Three wires leave the hollow shaft of a robot joint and twist as it turns. This piece grips them above the shaft, so that the twist never reaches their plugs. One design serves three joint sizes.

- It stands on a 3 mm aluminium plate. Datum: the plate's top, at the holder's own centre; the shaft lies 17 to 22 mm away along -x
- A turning ring's rim comes within 2.8 mm of the datum; ring, hub and tube rise up to 9.5 mm
- The wires lie side by side, 2.2 or 3.2 mm thick each, and run toward the shaft
- A cable tie 2.5 mm wide and 1 mm thick holds them, and must not slip off
- Screws can only come from under the plate
- 18,000 a year

The grip has to hang over a turning hub while its feet stay beside it, so this is a small bracket: two bosses and an arm toward the shaft. With 18,000 a year a PA6 moulding is cheap, and it has no sharp edge for the wires.

The bosses are 4.4 mm across at the top, which keeps them 0.9 mm off the ring's rim. The arm's underside is at 13.5 mm. With the tie's strap below it, 3 mm remain above the turning tube. The arm is 10 mm wide, since three thick wires take 9.6 mm, and a crossbar at its end stands out 1.5 mm on each side to keep the tie on.

Two thread-forming screws come up through the plate into 1.6 mm pilot holes, 5 mm deep. Above those the bosses are cored from the top, so no thick lump sinks or cools slowly. The mould parts under the arm, and the bosses taper down from there.

CAD program (FreeCAD, mm):

```python
"""Harness holder. Two screw bosses carry an arm over the encoder hub; the harness is tied to it, so its twist ends before the plugs."""

import math

import FreeCAD as App
import Part
from FreeCAD import Vector

HOLDER_HIGH, HOLDER_TOP, HOLDER_BOSS, HOLDER_SCREWS, HOLDER_PILOT, HOLDER_CORE, HOLDER_ARM = 15.5, 2, 4.4, 6.4, (1.6, 5), 2.4, (8.5, 10)
DRAFT = math.tan(math.radians(0.7))


def holder_cores():
    """The bosses are cored from the top, down to the screws' pilot holes."""
    deep = HOLDER_HIGH - HOLDER_PILOT[1]
    return Part.makeCompound([
        Part.makeCone(HOLDER_CORE / 2 - deep * DRAFT, HOLDER_CORE / 2, deep, Vector(0, y, HOLDER_PILOT[1]))
        for y in (-HOLDER_SCREWS / 2, HOLDER_SCREWS / 2)
    ])


long, wide = HOLDER_ARM
under = HOLDER_HIGH - HOLDER_TOP
screw = HOLDER_SCREWS / 2
round_boss = HOLDER_BOSS / 2 + 0.2
neck = -math.sqrt(round_boss**2 - (wide / 2 - screw)**2)
tie = 1 - long  # keeps the tie on
tie_end = (wide + 1) / 2


def line(x1, y1, x2, y2):
    return Part.LineSegment(Vector(x1, y1, under), Vector(x2, y2, under)).toShape()


def arc(x1, y1, x2, y2, x3, y3):
    return Part.Arc(Vector(x1, y1, under), Vector(x2, y2, under), Vector(x3, y3, under)).toShape()


outline = Part.Wire([
    line(round_boss, -screw, round_boss, screw),
    arc(round_boss, screw, 0, screw + round_boss, neck, wide / 2),
    line(neck, wide / 2, tie + 1, wide / 2),
    line(tie + 1, wide / 2, tie + 1, tie_end),
    arc(tie + 1, tie_end, tie, tie_end + 1, tie - 1, tie_end),
    line(tie - 1, tie_end, tie - 1, -tie_end),
    arc(tie - 1, -tie_end, tie, -tie_end - 1, tie + 1, -tie_end),
    line(tie + 1, -tie_end, tie + 1, -wide / 2),
    line(tie + 1, -wide / 2, neck, -wide / 2),
    arc(neck, -wide / 2, 0, -screw - round_boss, round_boss, -screw),
])
part = Part.Face(outline).extrude(Vector(0, 0, HOLDER_TOP))
part = part.makeFillet(0.8, [e for e in part.Edges if e.CenterOfMass.z > HOLDER_HIGH - 0.01])

bosses = [
    Part.makeCone(HOLDER_BOSS / 2 - under * DRAFT, HOLDER_BOSS / 2, under, Vector(0, y, 0))
    for y in (-screw, screw)
]
foot = 1.6 / 2 - under * DRAFT
web = Part.Face(Part.makePolygon([
    Vector(-foot, -screw, 0),
    Vector(foot, -screw, 0),
    Vector(1.6 / 2, -screw, under),
    Vector(-1.6 / 2, -screw, under),
    Vector(-foot, -screw, 0),
])).extrude(Vector(0, HOLDER_SCREWS, 0))
part = part.multiFuse(bosses + [web]).removeSplitter()

for y in (-screw, screw):
    part = part.cut(Part.makeCone(
        HOLDER_PILOT[0] / 2, HOLDER_PILOT[0] / 2 - HOLDER_PILOT[1] * DRAFT, HOLDER_PILOT[1], Vector(0, y, 0)))
part = part.cut(holder_cores())

result = part
Part.show(result)
```
